- A folding propeller blade turns on this part, which also carries the blade's outward pull of about 5 kN.
- Datum: the top face of the lower clamp plate, z up.
- Lower plate: 3 mm thick with an 11 mm reamed hole.
- Upper plate: its seat is 17.5 mm above the datum, with an 11 mm hole going 2.3 mm further up.
- An M8 bolt of class 10.9 runs through both plates and clamps them on the part.
- The blade has a PTFE-lined bearing, 16.1 mm in the bore and 12 mm long. It swings up to 94° each way, but only for packing and at start-up.
- Rain and dust; 960 a year.

If the blade swung on the bolt, tightening the bolt would jam it. The bush takes the clamping instead and leaves the blade free.

Its 16 mm body is 17.5 mm long between shoulders. The bolt clamps it solid, and the blade's bearing runs round it with 0.1 mm of play. The pull gives 5,000 N over 16 × 12 mm, or 26 MPa on the liner.

A 2 mm spigot at each end fits the plates' holes, so the pull does not depend on friction under the bolt. Under the pull the spigots are the weakest section: 2.5 kN on 39 mm² is 64 MPa in shear, which 6061 would stand too. The bolt asks for more: tightened to 20 kN, it loads the 91 mm² of each shoulder round the 11 mm hole with 220 MPa. 6061 yields at about 275 MPa and 7075 at about 500, so the bush is 7075, turned from bar.

Anodising gives the liner a hard surface to run on. The bore is 8.4 mm, to leave the spigots as much wall as the bolt allows. Both ends are alike, so it cannot be fitted upside down.

CAD program (build123d, mm):

```python
"""Blade bush."""

from build123d import *

ROOT_T = 14
WASHER_T = 1
ROOT_PLAY = 0.05
BLADE_BUSH_D = 16
BLADE_BOLT_HOLE = 8.4
BUSH_PILOT_D = 11
BUSH_PILOT_L = 2
BLADE_SPRING = (28, 20, 1.5)  # wave spring in a pocket of the upper plate: outside, bore and fitted height; it sets the friction
CLAMP_SPACE = ROOT_T + 2 * WASHER_T + ROOT_PLAY
SPRING_POCKET = BLADE_SPRING[2] - ROOT_PLAY


def figure(points, plane=Plane.XY):
    """A closed outline through (u, v) or (u, v, corner radius)."""
    with BuildSketch(plane) as sketch:
        with BuildLine():
            Polyline(*[p[:2] for p in points], close=True)
        make_face()
        for u, v, *radius in points:
            if radius:
                fillet(sketch.vertices().sort_by_distance((u, v, 0))[0], radius[0])
    return sketch.sketch


PILOT_R, BLADE_BUSH_L = BUSH_PILOT_D / 2 - 0.02, CLAMP_SPACE + SPRING_POCKET
BUSH_END = [(PILOT_R - 0.3, -BUSH_PILOT_L), (PILOT_R, 0.3 - BUSH_PILOT_L), (PILOT_R, 0), (BLADE_BUSH_D / 2 - 0.3, 0), (BLADE_BUSH_D / 2, 0.3)]
BLADE_BUSH_PROFILE = BUSH_END + [(r, BLADE_BUSH_L - z) for r, z in reversed(BUSH_END)]
profile = BLADE_BUSH_PROFILE + [(BLADE_BOLT_HOLE / 2, BLADE_BUSH_L + BUSH_PILOT_L), (BLADE_BOLT_HOLE / 2, -BUSH_PILOT_L)]

with BuildPart() as piece:
    revolve(figure(profile, Plane.XZ), Axis.Z)

result = piece.part
```
